A transformer's core is insulated from its steel clamps, and would float to a high voltage unless it is earthed at one point. This part makes that link. Measure up from the yoke's mid-height and forward from the core's mid-plane.

- Core end: it is gripped between two packets of sheets, whose joint lies 65 mm forward. The rear packet's top is at 60 mm, the front one's at 52.5 mm. A pocket, 20 x 0.5 mm, goes down to 30 mm.
- Clamp end: a flat bare flange at height 50 mm, reaching from 102 to 150 mm forward. An M8 bolt with a 16 mm washer stands at 130 mm.
- Between the ends it must not touch other sheets, or it would join them electrically.
- It carries no load current, but must bear small shifts between core and clamp.
- Hot oil, about 100 °C. 500 a year.

One thin conductor has to enter a stack of sheets at one end and lie under a bolt at the other. Soft copper strip, 20 x 0.5 mm, does both: it fills the pocket without prising the packets apart, and bends by hand force if the clamp shifts.

The strip stands 30 mm deep in the core, and 22.5 mm of that is gripped between the two packets. It then rises to 66 mm, crosses forward and drops onto the flange. The crossing passes 13 mm above the front packet, so it can't bridge the cut edges of other sheets. This arch is also the slack that takes up movement.

The bolt hole is 9 mm and the strip ends 12 mm beyond its centre, so the 16 mm washer lies wholly on copper.

It is laser-cut, formed over a mandrel in three bends of 2 mm inside radius, and tinned to keep the bolted contact sound.

The model, in FreeCAD:

```python
"""Earth strap. From the top yoke to the front clamp; heights from the yoke's middle."""

import math

import FreeCAD as App
import Part
from FreeCAD import Vector

SIDES = (-1, 1)
CLEAR = {5: 5.5, 6: 6.6, 8: 9, 10: 11, 12: 13.5, 16: 17.5, 20: 22}
PACKETS = ((130, 49), (120, 65), (105, 78), (90, 86), (70, 94), (50, 99))
CLAMP_H = 100
CLAMP_BOARD_T = 3
STRAP_W = 20
STRAP_T = 0.5
STRAP_R = 2
STRAP_TUCK = 30
STRAP_ARCH = 6
STRAP_END = 12
CORE_Y = PACKETS[-1][1]
CLAMP_Y = CORE_Y + CLAMP_BOARD_T
CLAMP_HOLE_Y = CLAMP_Y + 28


def outline(corners):
    """A closed face through (point, radius) corners; a radius above zero rounds that corner."""
    starts, ends, arcs = [], [], []
    for i, (point, radius) in enumerate(corners):
        if radius == 0:
            starts.append(point)
            ends.append(point)
            arcs.append(None)
            continue
        back = (corners[i - 1][0] - point).normalize()
        ahead = (corners[(i + 1) % len(corners)][0] - point).normalize()
        half = back.getAngle(ahead) / 2
        start = point + back * (radius / math.tan(half))
        end = point + ahead * (radius / math.tan(half))
        middle = point + (back + ahead).normalize() * (radius / math.sin(half) - radius)
        starts.append(start)
        ends.append(end)
        arcs.append(Part.Arc(start, middle, end).toShape())
    edges = []
    for i, arc in enumerate(arcs):
        edges.append(Part.LineSegment(ends[i - 1], starts[i]).toShape())
        if arc:
            edges.append(arc)
    return Part.Face(Part.Wire(edges))


def strip_section(path, thickness, radius):
    """The edge view, in the y-z plane, of a strip bent along a middle line with one inside radius."""
    points = [Vector(0, y, z) for y, z in path]
    ways = [(b - a).normalize() for a, b in zip(points, points[1:])]
    sides = {side: [] for side in SIDES}
    for point, before, after in zip(points, [ways[0], *ways], [*ways, ways[-1]]):
        across = Vector(1, 0, 0).cross(before + after) * (1 / (1 + before.dot(after)))
        turn = before.cross(after).x
        for side in SIDES:
            corner = point + across * (side * thickness / 2)
            bend = radius + thickness * (side * turn < 0) if abs(turn) > 0.01 else 0
            sides[side].append((corner, bend))
    return outline(sides[-1] + sides[1][::-1])


width, stack = PACKETS[1]
y, arch, flange = STRAP_T / 2 - stack, width / 2 + STRAP_ARCH, (CLAMP_H + STRAP_T) / 2
path = [(y, width / 2 - STRAP_TUCK), (y, arch), (-CLAMP_Y, arch), (-CLAMP_Y, flange), (-CLAMP_HOLE_Y - STRAP_END, flange)]
section = strip_section(path, STRAP_T, STRAP_R)
section.translate(Vector(-STRAP_W / 2, 0, 0))
strap = section.extrude(Vector(STRAP_W, 0, 0))
hole = Part.makeCylinder(CLEAR[8] / 2, 2 * STRAP_T, Vector(0, -CLAMP_HOLE_Y, flange - STRAP_T))

result = strap.cut(hole)
Part.show(result)
```
